The dark right front corner panel of a robotic mower gets a grey, lamp-like accent; no light source sits behind it. The panel has a recess for it, 1.2 mm deep, whose floor follows the panel's hollow, curved face. Looking square at the panel, which faces forward and 35° off straight sideways, the recess runs 56 mm from front to rear. It is 10 mm high at the front, from 146 to 156 mm above the ground, and sweeps up to a rounded point at 161 mm at the rear. Its front end has a notch 0.5 mm deep, between 148.5 and 153.5 mm. The accent meets sun, rain, branches and light bumps. One is needed for each of 10,000 mowers a year.

This is a trim piece that has to look like a lens and take knocks, so I mould it in grey polycarbonate. The grade must be UV-stabilised, as plain polycarbonate yellows and turns brittle in the sun.

Its back follows the recess's curved floor with 0.05 mm left for the bond, and its front runs parallel to the panel's face, 0.8 mm proud of it. That makes its body about 2 mm thick. The outline is at least 0.1 mm smaller than the recess all round, and its sides lean in by 0.7° toward the outside, so it leaves the mould and drops in without force.

Two raised fields suggest the lenses: a long one that follows the sweep, and a small block near the front end. Both stand 1 mm above the rest. Bonding needs no holes or clips in so thin a piece. The gate is at the front end, where the panel's notch makes room for its stub.

The part in build123d (millimetres):

```python
"""Lamp insert right."""

import math
from functools import cache
from build123d import *

PANEL_TURN = 35
DISH = {
    "lower lip": (0, [(85, -461, 93), (134, -448, 93), (180, -428, 93), (213, -402, 92), (225, -360, 92), (226, -312, 97), (224, -262, 113), (220, -215, 141), (216, -182, 176), (212, -165, 200), (212, -152, 208)]),
    "foot": (4, [(85, -441, 99), (126, -431, 99), (163, -411, 99), (188, -387, 99), (196, -355, 101), (193, -318, 110), (187, -280, 128), (182, -244, 156), (180, -216, 186), (190, -182, 201), (204, -152, 209)]),
    "head": (3, [(85, -440, 158), (124, -430, 160), (154, -409, 166), (172, -384, 174), (177, -353, 181), (177, -320, 189), (177, -285, 196), (177, -250, 201), (179, -218, 203), (190, -183, 207), (204, -152, 213)]),
    "upper lip": (0, [(85, -461, 162), (134, -448, 164), (178, -427, 170), (208, -401, 178), (219, -360, 186), (220, -314, 196), (220, -270, 206), (218, -230, 212), (216, -195, 215), (212, -170, 215), (212, -152, 215)]),
}
LAMP = [(-297, 146, 1.5), (-268, 146, 20), (-247, 152, 3), (-240, 161, 1), (-270, 157, 30), (-297, 156, 1.5)]
LENSES, LENS_PROUD = [[(-280, 148, 1), (-268, 147.5, 15), (-249, 153, 2), (-246, 158, 0.8), (-270, 155, 25), (-286, 154.5, 0.5)], [(-295, 148, 1), (-291, 148, 1), (-291, 154, 1), (-295, 154, 1)]], 1
TAPE = 0.05                   # bond line under trim


def outline(corners, z=0.0, grow=0.0):
    """A closed wire through corners (x, y, radius), listed anticlockwise, moved outward by grow."""
    ends = []
    for a, b, c in zip([corners[-1], *corners], corners, [*corners[1:], corners[0]]):
        u, v = (Vector(b[0] - a[0], b[1] - a[1]).normalized(), Vector(c[0] - b[0], c[1] - b[1]).normalized())
        turn = math.atan2(u.cross(v).Z, u.dot(v))
        out = (Vector(u.Y, -u.X) + Vector(v.Y, -v.X)).normalized()
        tip = Vector(b[0], b[1], z) + out * (grow / math.cos(turn / 2))
        r = max(b[2] + math.copysign(1, turn) * grow, 0.3) if len(b) > 2 and b[2] else 0
        leg = r * math.tan(abs(turn) / 2)
        ends.append((tip - u * leg, tip - out * math.copysign(r / math.cos(turn / 2) - r, turn), tip + v * leg))
    edges = []
    for (start, middle, end), following in zip(ends, [*ends[1:], ends[0]]):
        if (end - start).length > 1e-6:
            edges.append(Edge.make_three_point_arc(start, middle, end))
        edges.append(Edge.make_line(end, following[0]))
    return Wire(edges)


def prism(corners, z0, z1, draft=1.0, grow=0.0, on=Plane.XY):
    """An extrusion of an outline from z0, where it has its size, to z1, leaning in by draft degrees."""
    lean = abs(z1 - z0) * math.tan(math.radians(draft))
    if not lean:
        return Solid.extrude(Face(outline(corners, z0, grow)), (0, 0, z1 - z0)).transform_shape(on.reverse_transform)
    return Solid.make_loft([outline(corners, z0, grow), outline(corners, z1, grow - lean)], True).transform_shape(on.reverse_transform)


def blended(points, radii):
    """Control points of a section whose corners are rounded."""
    out = [points[0]]
    for a, b, c, r in zip(points, points[1:], points[2:], radii[1:]):
        out += [b + (a - b) * min(r / (a - b).length, 0.36), b, b + (c - b) * min(r / (c - b).length, 0.36)]
    return [*out, points[-1]]


def faired(row):
    """Points at half steps along the smooth curve that a row of control points pulls."""
    out = [row[0]]
    for k in range(len(row) - 1):
        a, b, c, d = row[k - 1] if k else row[0] * 2 - row[1], row[k], row[k + 1], row[k + 2] if k + 2 < len(row) else row[-1] * 2 - row[-2]
        out += [(a + (b + c) * 23 + d) / 48, (b + c * 4 + d) / 6]
    return out


def net(lines, radii, proud):
    """The control points of each section through feature lines, moved out by proud."""
    rows = [blended(section, radii) for section in zip(*map(faired, lines))]
    out, last = [], len(rows[0]) - 1
    for j, row in enumerate(rows):
        out.append([])
        for i, p in enumerate(row):
            along = rows[min(j + 1, len(rows) - 1)][i] - rows[max(j - 1, 0)][i]
            n0, n1 = (along.cross(row[k] - row[k - 1]).normalized() for k in (max(i, 1), min(i + 1, last)))
            out[-1].append(p + (n0 + n1).normalized() * proud * (2 / (1 + n0.dot(n1))) ** 0.25)
    return out


def section(poles):
    return Edge.make_bspline(poles, [0, 0, 0, *range(len(poles) - 2), *[len(poles) - 3] * 3], 3)


@cache
def dish(deeper=0.0):
    """The hollow of the left corner panel, or one that lies deeper by so much."""
    rows = net([[Vector(p) for p in points] for _, points in DISH.values()], [r for r, _ in DISH.values()], -deeper)
    rows[0] = [Vector(85 - deeper, p.Y, p.Z) for p in rows[0]]
    rows[-1] = [Vector(p.X, -152 + deeper, p.Z) for p in rows[-1]]
    return Solid.make_loft([Wire([section(row), Edge.make_line(row[-1], row[0])]) for row in rows])


PANEL_VIEW = Plane((0, 0, 0), x_dir=(math.sin(math.radians(PANEL_TURN)), math.cos(math.radians(PANEL_TURN)), 0),
                   z_dir=(math.cos(math.radians(PANEL_TURN)), -math.sin(math.radians(PANEL_TURN)), 0))      # square to the left corner panel


def lamp_prism(corners, grow):
    """An outline on the lamp insert, with draft toward the outside."""
    return prism(corners, 325, 370, 0.7, grow, PANEL_VIEW)


@cache
def lamp_lenses():
    return [(lamp_prism(lens, 0.2) & dish()).cut(dish(-0.8 - LENS_PROUD)).solid() for lens in LENSES]


@cache
def make_lamp_left():
    with BuildPart() as lamp:
        add(lamp_prism(LAMP, -0.1))
        add(dish(1.2 - TAPE), mode=Mode.INTERSECT)
        add(dish(-0.8), mode=Mode.SUBTRACT)
        add(lamp_lenses())
    return lamp.part


left = make_lamp_left()

with BuildPart() as right:
    add(mirror(left, Plane.YZ, mode=Mode.PRIVATE))

result = right.part
```
